- Houses the wire drive on a welding robot's elbow: 3.4 kg, 199 mm long, up to 157 mm above the floor's underside. 300 a year.
- Datum: the outer rear lower corner at the back wall; x forward, d out from the back wall, h up.
- Drive: screwed to the back wall with four M5 on 150 × 84 mm, centred at x 103, h 91. It reaches d 88.
- Wire passes both ends at d 47, h 91, in insulating bushes 19.6 mm across.
- Feet: M5 screws in 7 mm insulating sleeves at x 18 and 193, d 36 and 74. The floor stands on a 10 mm acetal plate, which keeps it off the arm's steel bracket.
- Supply leads: a 34 mm grommet in the front end at d 52, h 47. Push button M12 in the rear end at d 67, h 119.
- A lift-off cover closes side and top. It slides under two M4 studs on top at x 38 and 163, d 16, and is held by a thumb screw into the drive.
- Wire is threaded by hand from the side and above. Spatter falls on it.

A tray folded from one sheet needs no welding and gives the drive a whole back wall to hang on. DC01, 2 mm thick, bends cleanly to a 2 mm radius and carries 3.4 kg easily; paint keeps rust off.

The tray is 211 mm long, 169 high and 90 deep, so drive and bushes fit between the ends. Floor and both ends have the full depth. The roof is only 26 mm deep: enough to stiffen the edge and carry the cover's studs, while the rest of the top stays open for a hand when wire is threaded.

All holes are cut in the flat, at places worked out through the bends. Those for the feet are 7.5 mm, to take the sleeves that, with the plate under the floor, insulate the case from the arm. The corners are left open by small gaps, so the four folds don't tear or collide.

CAD program (CadQuery, mm):

```python
"""Feeder case."""

import cadquery as cq

CLEAR = {3: 3.4, 4: 4.5, 5: 5.5, 6: 6.6, 8: 9, 10: 11, 12: 13.5, 16: 18}


def corners_of(width, height, x=0, y=0):
    return [(x + i * width / 2, y + j * height / 2) for i, j in ((-1, -1), (1, -1), (1, 1), (-1, 1))]


class FEEDER:
    back, front = -153, 58
    far, near = -42, 48
    floor, top = 117, 286
    sheet = 2
    wire = (5, 208)
    roof = 26
    leads = (10, 164)
    hole = 20
    button = (25, 236)


class BUSH:
    sleeve = 7


FEEDER_FEET, DRIVE_SCREWS = [(x, y) for x in (-135, 40) for y in (-6, 32)], corners_of(150, 84, -50, 208)
DOOR_STUDS = [(-115, FEEDER.far + 16), (10, FEEDER.far + 16)]
CASE_DEEP = FEEDER.near - FEEDER.far


def block(x0, x1, y0, y1, z0, z1):
    return cq.Workplane("XY", origin=(x0, y0, z0)).box(x1 - x0, y1 - y0, z1 - z0, centered=False)


def feeder_case():
    """The back wall is the base. From the brief's datum, x here is x - 153, y is -(h + 117), and z is d once folded."""
    sheet, radius, gap = FEEDER.sheet, FEEDER.sheet, 1
    bend = sheet + radius
    x0, x1 = FEEDER.back + bend, FEEDER.front - bend
    y0, y1 = -FEEDER.top + bend, -FEEDER.floor - bend

    # Back wall, between the bend lines
    base = block(x0, x1, y0, y1, 0, sheet)

    # Rear and front walls
    sides = block(FEEDER.back, FEEDER.front, y0 + gap, y1 - gap, 0, CASE_DEEP).edges("|Y and <Z").fillet(bend)
    inside = block(FEEDER.back + sheet, FEEDER.front - sheet, y0 + gap, y1 - gap, sheet, CASE_DEEP)
    sides = sides.cut(inside.edges("|Y and <Z").fillet(radius))
    sides = sides.edges("|X and >Z").fillet(2)

    # Floor and the lower roof flange
    ends = block(x0 + gap, x1 - gap, -FEEDER.top, -FEEDER.floor, 0, CASE_DEEP).edges("|X and <Z").fillet(bend)
    inside = block(x0 + gap, x1 - gap, -FEEDER.top + sheet, -FEEDER.floor - sheet, sheet, CASE_DEEP)
    ends = ends.cut(inside.edges("|X and <Z").fillet(radius))
    ends = ends.cut(block(x0, x1, -FEEDER.top - 1, y0, FEEDER.roof, CASE_DEEP + 1))
    ends = ends.edges("|Y").filter(lambda e: e.Length() < sheet + 0.1).fillet(2)

    case = base.union(sides).union(ends)

    # Holes in the back wall, floor and roof
    screws = cq.Workplane("XY").pushPoints([(x, -z) for x, z in DRIVE_SCREWS]).circle(CLEAR[5] / 2).extrude(sheet)
    feet = (
        cq.Workplane("XZ", origin=(0, -FEEDER.floor, 0))
        .pushPoints([(x, y - FEEDER.far) for x, y in FEEDER_FEET])
        .circle((BUSH.sleeve + 0.5) / 2)
        .extrude(sheet)
    )
    studs = (
        cq.Workplane("XZ", origin=(0, -FEEDER.top, 0))
        .pushPoints([(x, y - FEEDER.far) for x, y in DOOR_STUDS])
        .circle(CLEAR[4] / 2)
        .extrude(-sheet)
    )

    # Holes in the rear and front walls
    rear = cq.Workplane("YZ", origin=(FEEDER.back, 0, 0))
    front = cq.Workplane("YZ", origin=(FEEDER.front, 0, 0))
    wire = (
        rear.center(-FEEDER.wire[1], FEEDER.wire[0] - FEEDER.far)
        .circle(FEEDER.hole / 2)
        .extrude(FEEDER.front - FEEDER.back)
    )
    leads = front.center(-FEEDER.leads[1], FEEDER.leads[0] - FEEDER.far).circle(34 / 2).extrude(-sheet)
    button = rear.center(-FEEDER.button[1], FEEDER.button[0] - FEEDER.far).circle(12.5 / 2).extrude(sheet)

    return case.cut(screws).cut(feet).cut(studs).cut(wire).cut(leads).cut(button)


result = feeder_case()
```
